- Closes the tail housing of a sewer crawler and carries its reversing camera.
- Measures in mm: y from the middle plane, z above axle height.
- Housing face: 100 wide, flat at z = 29, with a roof of radius 68 about z = 8. Its O-ring lies in the housing, round an opening 78 wide.
- M3 threads in that face at (±45, 34.5), (±45, 49) and (±22, 67.5), usable for 6.2.
- Camera: a flat-backed box 32 x 20 at z = 57, outside. It has M3 threads at y = ±10, 6.5 deep, and a 2.4 lead from its middle. It brings no seal.
- Inside pressure 0.7 bar, 1.2 at most; outside sewage at up to 5 m depth.
- The deck runs on behind the housing at z = 29. A fill valve at y = -34 and a relief valve at y = 34 stand on it, the nearer one 13 behind the housing's face.
- The cap comes off whenever the wiring is serviced.
- Required: 200 a year.

Pressure is a small load here. At 1.2 bar about 2,200 mm² inside the seal gives 260 N, or 44 N per screw. Screw heads and the camera's seal set the thickness instead.

The cap is milled from 6061 plate, 9 mm thick, and follows the housing's outline. Six pockets 3.2 mm deep sink the M3 heads. The 5.8 mm left under them lets a 12 mm screw use the full 6.2 mm of thread. The pockets run out through the nearest edge, so grit can be rinsed from the heads. Behind the cap 4 mm are left before the valves. It can't slide straight off: it comes back just over 3 mm, until the heads of the camera's screws are out of the housing, and is then lifted.

The camera brings no seal, so the outer face has a groove 1.15 mm deep for a 1.5 mm cord. It runs round both camera screws and the 6 mm hole for the lead, and one ring seals all three. The camera's screws enter from inside, out of the sewage. The inner face stays flat for the housing's O-ring.

The model, in CadQuery:

```python
"""Rear cap. x runs rearward from the front axle; the housing's face is at x = 311."""

from math import atan2, degrees
import cadquery as cq

DECK = 29
DECK_Y = 50
ROOF_Z, ROOF_R = 8, 68
HOUSING_X1 = 311
HOUSING_NECK = 30
REAR_CAP_T = 9
REAR_CAP_SCREWS = [(s * y, z) for y, z in ((45, 34.5), (45, 49), (22, 67.5)) for s in (-1, 1)]
REAR_CAP_EDGE, REAR_CAP_POCKET, REAR_CAMERA_Z, REAR_CAMERA_SCREWS = 0.6, (6.5, 3.2), 57, (-10, 10)
CLEAR = {2: 2.4, 2.5: 2.9, 3: 3.4, 4: 4.5, 5: 5.5, 6: 6.6, 8: 9}
GROOVE = {1.5: (2.1, 1.15), 2: (2.7, 1.55)}  # cord: width and depth of its groove
SEAL_DEPTH = GROOVE[1.5][1]

back = HOUSING_X1 + REAR_CAP_T
seat = back - REAR_CAP_POCKET[1]


def camera_seal(by):
    """The rear camera's seal line, grown and filled to the depth of the groove."""
    return (
        cq.Workplane("YZ", origin=(back - SEAL_DEPTH, 0, REAR_CAMERA_Z))
        .rect(28 + 2 * by, 13 + 2 * by)
        .extrude(SEAL_DEPTH)
        .edges("|X")
        .fillet(5 + by)
    )


def rear_cap_pocket(y, z):
    """A screw head's pocket, which runs out through the nearest edge."""
    d = REAR_CAP_POCKET[0]
    r, angle = d / 2, degrees(atan2(z - ROOF_Z, y) if abs(y) < HOUSING_NECK else atan2(0, y))
    return (
        cq.Workplane("YZ", origin=(seat, y, z))
        .transformed(rotate=(0, 0, angle))
        .center((12 - r) / 2, 0)
        .slot2D(12 + r, d)
        .extrude(REAR_CAP_POCKET[1])
    )


section_box = cq.Workplane("XY", origin=(HOUSING_X1, -DECK_Y, DECK)).box(
    REAR_CAP_T, 2 * DECK_Y, ROOF_Z + ROOF_R + 1 - DECK, centered=False
)
cap = (
    cq.Workplane("YZ", origin=(HOUSING_X1, 0, ROOF_Z))
    .circle(ROOF_R)
    .extrude(REAR_CAP_T)
    .intersect(section_box)
    .edges("|X")
    .edges(">Z")
    .fillet(6)
    .faces(">X")
    .edges()
    .chamfer(REAR_CAP_EDGE)
)

for place in REAR_CAP_SCREWS:
    cap = cap.cut(rear_cap_pocket(*place))

half = GROOVE[1.5][0] / 2
cap = cap.cut(camera_seal(half).cut(camera_seal(-half)))

rear_face = cq.Workplane("YZ", origin=(back, 0, 0))
cap = (
    cap.copyWorkplane(rear_face)
    .pushPoints(REAR_CAP_SCREWS + [(y, REAR_CAMERA_Z) for y in REAR_CAMERA_SCREWS])
    .hole(CLEAR[3])
    .copyWorkplane(rear_face)
    .pushPoints([(0, REAR_CAMERA_Z)])
    .hole(6)
)

result = cap
```
